A compression spring keeps a satellite's hold-down cord tight, and this part carries the spring's outer end. The spring is 12 mm across, of 2 mm wire, and stands in a recess 12.5 mm across and 0.5 mm deep in the nose plate. An M4 button-head screw, 7.6 mm across the head, pulls the part toward the plate along the spring's axis, and a 7 mm plunger moves inside the coils. When the cord is set, the spring is 18.0 mm long and pushes with 235 N. The fitter must be able to see this from outside with a 0.3 mm feeler, and the spring must never be pressed shorter than 17.7 mm. Eight are needed each year, for use in vacuum.

The part can be seat, gauge and end stop at once if it is a cup over the spring with its rim toward the plate. The rim must touch when the spring is 17.7 mm long. Of that, 0.5 lies in the plate's recess, so the cup is 17.2 mm deep inside. At 18.0 mm the gap is then exactly the 0.3 mm feeler, and in an overload the rim lands on the plate.

The bore is 12.5 mm for a 12 mm spring, and the outside 14.5, which leaves a 1 mm wall. The floor is 1.2 mm thick with a 4.5 mm hole. The spring presses about 1.2 mm outside the screw head's edge, so the floor bends with 235 x 1.2/(2π x 3.8) = 12 N mm per mm, or about 50 MPa.

Phosphor bronze takes that easily. The cup is turned and drilled on the bar and parted off, and then its closed end is finished.

The model, in build123d:

```python
"""Spring cup. The gap under its rim shows the line's tension. In an overload the rim lands on the nose plate."""

import math
from dataclasses import dataclass
from build123d import *

TENSION_L = 21.5
TENSION_SEAT = (12.5, 0.5)
TENSION_TRAVEL = 3.8
CUP_D, CUP_FLOOR = 14.5, 1.2
CUP_L = TENSION_L - TENSION_SEAT[1] - TENSION_TRAVEL + CUP_FLOOR
CLEARANCE = {2: 2.4, 2.5: 2.9, 3: 3.4, 4: 4.5}
DOWN = (0, 0, -1)
LOW = (Align.CENTER, Align.CENTER, Align.MIN)


@dataclass(frozen=True)
class Holes:
    """Equal holes. places: (mouth, direction) of each; d and depth are the drill's, or the reamer's."""

    places: list
    d: float
    depth: float
    blind: bool = False
    tap: float = 0
    pitch: float = 0
    thread: float = 0
    sink: float = 0
    seat: tuple = ()
    ream: bool = False


def on_face(z, along, points):
    return [((x, y, z), along) for x, y in points]


def clearance(places, m, depth, **more):
    return Holes(places, CLEARANCE[m], depth, **more)


def drill(*sets):
    """Cuts sets of holes into the part that is being built."""
    for holes in sets:
        r = holes.d / 2
        with Locations(*[Plane(origin=at, z_dir=way) for at, way in holes.places]):
            Cylinder(r, holes.depth, align=LOW, mode=Mode.SUBTRACT)
            if holes.blind:
                with Locations((0, 0, holes.depth)):
                    Cone(r, 0, r / math.tan(math.radians(59)), align=LOW, mode=Mode.SUBTRACT)
            if holes.tap:
                Cylinder(holes.tap / 2, holes.thread, align=LOW, mode=Mode.SUBTRACT)
            if holes.sink:
                Cone(holes.sink / 2, r, holes.sink / 2 - r, align=LOW, mode=Mode.SUBTRACT)
            if holes.seat:
                Cylinder(holes.seat[0] / 2, holes.seat[1], align=LOW, mode=Mode.SUBTRACT)


def turned(outline):
    """The half section of a turned piece, from its corners (radius, z)."""
    with BuildSketch(Plane.XZ) as section:
        Polygon(*outline, align=None)
    return section.sketch


CUP_OUTLINE = [(0, 0), (CUP_D / 2 - 0.5, 0), (CUP_D / 2, 0.5), (CUP_D / 2, CUP_L), (0, CUP_L)]
CUP_HOLES = [clearance(on_face(CUP_L, DOWN, [(0, 0)]), 4, CUP_L, seat=(TENSION_SEAT[0], CUP_L - CUP_FLOOR))]

with BuildPart() as cup:
    revolve(turned(CUP_OUTLINE), Axis.Z)
    drill(*CUP_HOLES)

result = cup.part
```
